Under a track's side frame, two wheels run on the rubber, one on each side of the frame. They need a common fixed axle.

From the track's middle plane, alike on both sides:
- Frame plates from 32 to 40 mm, each with a half-round notch of 19 mm radius, open downward. The axle is welded in.
- A spacer from 40 to 48 mm, 32 mm outside; then a bearing of 25 mm bore to 68.6 mm; then a second spacer to 76.6 mm.
- A shield and a washer up to 81.6 mm, both for M20, and a self-locking nut 20 mm high, at 150 N m.

The track's guide teeth pass between the plates, their tips 26.5 mm under the axle's centre. Stones lie among them, so leave at least 18 mm free.

Each wheel carries up to 3.75 kN, 60 mm from the middle plane. Output: 160 a year.

The axle is welded to the frame, so it is S355, turned from bright bar at both ends. The 38 mm body fills the notches and ends flush with the plates' outer faces, 80 mm apart. Its shoulders stop the first spacers.

Each journal is ground to just under 25 mm, so the bearing slides on. It ends at 75 mm, inside the outer spacer, so the nut always clamps the stack and never the shoulder. M20 threads make the axle 214 mm long, with 5 mm showing beyond each nut. With 3.75 kN at 20 mm from the shoulder, the journal bends at 49 MPa.

A full round body would leave only 7.5 mm over the guide teeth. I mill the underside away to 6 mm below centre over a length of 70 mm, which gives 20.5 mm. The last 5 mm at each end stay round under the plates.

CAD program (OpenSCAD, mm):

```openscad
// Roller axle. Welded into the saddles of both side plates, with a journal for each wheel. Its underside (-X) is cut away over the guide teeth

$fn = 96;

FRAME_GAP = 64;
PLATE_T = 8;
FRAME_A = FRAME_GAP / 2 + PLATE_T;
ROLLER_BEARING = [25, 52, 20.6];  // 3205, two rows
ROLLER_AXLE_L = 214;
ROLLER_THREAD_D = 20;
ROLLER_THREAD_L = 32;
AXLE_PLAY = 0.03;
// cut away over the guide teeth
AXLE_BODY_D = 38;
AXLE_FLAT_DROP = 6;
AXLE_FLAT_W = 70;
AXLE_FLAT_R = 2;
LEAD_IN = 1;

journal_d = ROLLER_BEARING[0] - AXLE_PLAY;
half = ROLLER_AXLE_L / 2 - ROLLER_THREAD_L;

// A centred rod with both ends chamfered.
module chamfered_rod(d, l, c) {
    rotate_extrude()
        polygon([
            [0, -l / 2], [d / 2 - c, -l / 2], [d / 2, -l / 2 + c],
            [d / 2, l / 2 - c], [d / 2 - c, l / 2], [0, l / 2]
        ]);
}

difference() {
    union() {
        cylinder(d = AXLE_BODY_D, h = 2 * FRAME_A, center = true);
        chamfered_rod(journal_d, 2 * half, LEAD_IN);
        chamfered_rod(ROLLER_THREAD_D, ROLLER_AXLE_L, 2);
    }
    rotate([90, 0, 0])
        linear_extrude(height = 2 * AXLE_BODY_D, center = true)
            translate([-AXLE_FLAT_DROP - AXLE_BODY_D, -AXLE_FLAT_W / 2])
                offset(r = AXLE_FLAT_R) offset(delta = -AXLE_FLAT_R)
                    square([AXLE_BODY_D, AXLE_FLAT_W]);
}
```
